A control box inside an outdoor robot needs a lid that sheds dripping melt water and holds its cable grommets down. The box measures 126 × 160 mm outside, with 6 mm corners and 2 mm walls. From the centre of its open top, posts with pilot holes for 2.9 mm tapping screws stand at x = ±57, y = ±74. The two short walls have notches 12 mm wide, open at the top, each holding a 12 mm grommet centred 12 mm below the edge. They lie at x = -37, -17, 0, 17 and 34 in the front wall (y = -80), and at -34, -17, 0 and 34 in the rear wall. Leads drop in from above before the lid goes on. Only one lid is wanted, and it carries no load.

Nine notches have to be closed in one movement, so the lid carries nine tongues that drop into them. Each is 11.4 mm wide, for 0.3 mm of play a side, and as thick as the wall. A 6 mm radius in its end sits on the grommet and holds it down.

A rim hangs 3 mm outside the box with a 0.4 mm gap. It locates the lid and lets drips fall clear of the joint. That makes the lid 130.8 × 164.8 mm, with a 2 mm top and four 3.4 mm screw holes.

A single lid does not justify a mould, so it is printed in PETG, which stands the damp. It prints upside down on its flat top: rim and tongues grow upward and the grommet arcs open upward, so nothing needs support.

The model, in build123d:

```python
"""Control lid."""

from build123d import *

EY = Vector(0, 1, 0)
EZ = Vector(0, 0, 1)
SIDES = (-1, 1)  # left, right
CLEAR = {3: 3.4, 4: 4.5, 5: 5.5, 6: 6.6, 8: 9, 10: 11}  # clearance holes


def both(*sizes):
    """Each size to the left and to the right of the middle."""
    return [side * size for side in SIDES for size in sizes]


def grid(x, y):
    return [(i, j) for i in both(x) for j in both(y)]


BOX_W = 126
BOX_L = 160
BOX_H = 50
BOX_WALL = 2
BOX_POSTS = grid(57, 74)
GROMMET_Z, GROMMET_HOLE = 38, 12
PLUGS = {  # the board's plugs and their grommets: x, and front or rear wall
    "loom": (-37, -1), "left brake": (-17, -1), "right brake": (0, -1), "supply": (17, -1), "coil": (34, -1),
    "stop": (0, 1), "beacon": (-34, 1), "driver": (-17, 1), "aerial": (34, 1),
}


def at(origin, z=EZ, x=None):
    """The place at origin whose own z axis points along z."""
    return Plane(origin, x_dir=x, z_dir=z).location


def block(x0, x1, y0, y1, z0, z1, r=0, mode=Mode.ADD):
    """A box between limits, its upright edges rounded by r."""
    with BuildSketch(Plane.XY.offset(z0)) as plan:
        with Locations(((x0 + x1) / 2, (y0 + y1) / 2)):
            RectangleRounded(abs(x1 - x0), abs(y1 - y0), r) if r else Rectangle(abs(x1 - x0), abs(y1 - y0))
    extrude(plan.sketch, amount=z1 - z0, mode=mode)


def boss(d, length, starts, way=EZ, mode=Mode.ADD):
    with Locations(*[at(start, way) for start in starts]):
        Cylinder(d / 2, length, align=(Align.CENTER, Align.CENTER, Align.MIN), mode=mode)


def drill(d, depth, starts, way=EZ):
    boss(d, depth, starts, way, Mode.SUBTRACT)


x, y = BOX_W / 2 + 0.4, BOX_L / 2 + 0.4
with BuildPart() as lid:
    block(-x - BOX_WALL, x + BOX_WALL, -y - BOX_WALL, y + BOX_WALL, -3, BOX_WALL, 8.4)
    block(-x, x, -y, y, -3, 0, 6.4, Mode.SUBTRACT)  # the rim sheds drips and locates the lid
    for u, wall in PLUGS.values():  # tongues close the notches and hold the grommets down
        half, face = GROMMET_HOLE / 2 - 0.3, wall * BOX_L / 2
        block(u - half, u + half, face, face - wall * BOX_WALL, GROMMET_Z + 4 - BOX_H, 0)
        drill(GROMMET_HOLE, BOX_WALL, [(u, face, GROMMET_Z - BOX_H)], -EY * wall)
    drill(CLEAR[3], BOX_WALL, BOX_POSTS)

result = lid.part
```
